- Covers a belt drive on the side of a robot's wrist. Both sides need one: 3,000 a year.
- Datum: the tilt axis at x = 0, y = 0, with x toward the tool; heights from the housing's flat side face.
- That face is bounded by arcs of 90 mm radius about (0, 0) and 67 mm about (-265, 0), joined by tangents.
- M5 threads: (7, ±82), (71, ±41), (-112, ±72), (-224, ±62.5), (-324, 0).
- On one side a 28 mm hub at (0, 0) stands 43 mm high and a pulley's screw at (-177.5, 0) 42 mm. Round the hub lies a reducer's flange, 140 mm across and 12 mm high; the screw heads on it reach 18 mm.
- On the other, a pulley's screw at (-265, 0) stands 42 mm high. Under it lies a motor plate 6.35 mm thick, whose rear corners are 7 mm radii about (-289, ±47). The plate slides back 1.5 mm.
- Coiled air hoses, 8 mm thick, hang beside the wrist and must not catch.
- Slurry and knocks; IP67.

One shape can serve both sides if it clears both drives, so there is one pattern for 3,000 castings. I take A356 in sand, with 5 mm walls; the part rides at the end of a long arm and should be light.

The tallest item is the 43 mm hub. A 50 mm cover has 45 mm inside and clears it by 2 mm. The metal round the four front screws passes the reducer's flange by 1.5 mm. Flanks lean by 12° and the outer edge has a 34 mm round, so hoses slide over it, and over the screws' notches, which are filled.

That lean brings the wall too close to the sliding motor plate. Two pockets, 17 mm across and 7.5 mm deep, are milled into the wall from the rim at (-290, ±47). They leave 1 mm to the plate's corners at the end of its travel.

The rim seats on the housing with sealant, so no gasket has to follow the narrow edge. Nine M5 screws sit in notches on 6 mm of metal, open to the edge, which is only about 8 mm from the screws. Left empty, these notches would catch a hose: in the flank they are about 15 mm wide and 10 mm deep, and a turn of 8 mm hose drops in. So once the screws are tight, each notch is filled with silicone, flush with the flank and the round. That takes about 3 cm³ a notch and adds some 30 g to a cover. I take a two-part, neutral-curing kind, which sets right through at this depth and spares the metal. It can be cut out again for service, and is then renewed.

The model, in CadQuery:

```python
"""Wrist cover."""

import math
import cadquery as cq

CLEAR = {3: 3.4, 4: 4.5, 5: 5.5, 6: 6.6, 8: 9, 10: 11, 12: 13.5}


def polar(radius, angle, centre=(0, 0)):
    return centre[0] + radius * math.cos(math.radians(angle)), centre[1] + radius * math.sin(math.radians(angle))


def grid(us, vs):
    return [(u, v) for u in us for v in vs]


WRIST_COVER = 50
BELT_PITCH = 5
PULLEY_TEETH = 24
BELT = {5: 475, 6: 650}
WRIST_MOTOR_AT = {n: (-(length - BELT_PITCH * PULLEY_TEETH) / 2, 0) for n, length in BELT.items()}
WRIST_OUTLINE = [(*WRIST_MOTOR_AT[6], 67), (0, 0, 90)]
ROUND_SCREWS = [polar(82, a) for a in (-85, -30, 30, 85)]
SIDE_SCREWS = grid((-112,), (-72, 72)) + grid((-224,), (-62.5, 62.5))
END_SCREW = (-324, 0)
WRIST_COVER_SCREWS = ROUND_SCREWS + SIDE_SCREWS + [END_SCREW]
MOTOR_PLATE_SCREWS = grid((-23, 23), (-47, 47))
PLATE_RELIEF, PLATE_RELIEF_SHIFT = (17, 7.5), (-2, 0)  # diameter and depth, and its place from a rear screw of the plate

COVER_WALL = 5
DRAFT = 12
EDGE = 34
SCREW = 5
GRIP = 6
SPOT_DEPTH = 1.6


def tangents(circles, inset=0):
    """For each corner circle: where the outline meets it, its middle, and where it leaves."""
    circles = [(u, v, r - inset) for u, v, r in circles]
    normals = [
        math.degrees(math.atan2(b[1] - a[1], b[0] - a[0]) - math.acos((a[2] - b[2]) / math.dist(a[:2], b[:2])))
        for a, b in zip(circles, circles[1:] + circles[:1])
    ]
    arcs = []
    for k, (u, v, r) in enumerate(circles):
        turn = (normals[k] - normals[k - 1]) % 360
        arcs.append([polar(r, normals[k - 1] + turn * share, (u, v)) for share in (0, 0.5, 1)])
    return arcs


def block(circles, start, end, inset=0, draft=0):
    """An outline around two circles, drawn from start to end; it narrows by draft."""
    a, b = tangents(circles, inset)
    return (
        cq.Workplane("XY", origin=(0, 0, start))
        .moveTo(*a[0])
        .threePointArc(a[1], a[2])
        .lineTo(*b[0])
        .threePointArc(b[1], b[2])
        .close()
        .extrude(end - start, taper=draft)
    )


def mouths(margin):
    """For each screw: the nearest point of the outline widened by margin."""
    (motor_u, motor_v, small), (u, v, large) = WRIST_OUTLINE
    normal = 90 + math.degrees(math.asin((large - small) / (u - motor_u)))
    places = [polar(large + margin, math.degrees(math.atan2(q, p))) for p, q in ROUND_SCREWS]
    for p, q in SIDE_SCREWS:
        reach = p * math.cos(math.radians(normal)) + abs(q) * math.sin(math.radians(normal))
        places.append(polar(large + margin - reach, math.copysign(normal, q), (p, q)))
    return places + [(motor_u - small - margin, motor_v)]


def dimples(wall, floor):
    """A notch at each screw, open toward the nearest edge."""
    return [
        block([(*spot, SCREW + 1), (*mouth, SCREW + 4)], floor, WRIST_COVER + 1, inset=-wall, draft=-2)
        for spot, mouth in zip(WRIST_COVER_SCREWS, mouths(6))
    ]


# once it is screwed on, its notches are filled flush with silicone, so that no hose catches; that isn't drawn
skin = block(WRIST_OUTLINE, 0, WRIST_COVER, draft=DRAFT).faces(">Z").edges().fillet(EDGE)
for dimple in dimples(0, GRIP + SPOT_DEPTH):
    skin = skin.cut(dimple)

room = (
    block(WRIST_OUTLINE, 0, WRIST_COVER - COVER_WALL, inset=COVER_WALL, draft=DRAFT)
    .faces(">Z")
    .edges()
    .fillet(EDGE - COVER_WALL)
)
for dimple in dimples(COVER_WALL - 1, -1):
    room = room.cut(dimple)

screw_holes = cq.Workplane("XY").pushPoints(WRIST_COVER_SCREWS).circle(CLEAR[SCREW] / 2).extrude(GRIP + 2)
screw_seats = (
    cq.Workplane("XY", origin=(0, 0, GRIP))
    .pushPoints(WRIST_COVER_SCREWS)
    .circle((2 * SCREW + 0.5) / 2)
    .extrude(SPOT_DEPTH)
)
plate_reliefs = (
    cq.Workplane("XY")
    .pushPoints([
        (u + PLATE_RELIEF_SHIFT[0] + WRIST_MOTOR_AT[6][0], v + PLATE_RELIEF_SHIFT[1] + WRIST_MOTOR_AT[6][1])
        for u, v in MOTOR_PLATE_SCREWS[:2]
    ])
    .circle(PLATE_RELIEF[0] / 2)
    .extrude(PLATE_RELIEF[1])
)

result = skin.cut(room).cut(screw_holes).cut(screw_seats).cut(plate_reliefs)
```
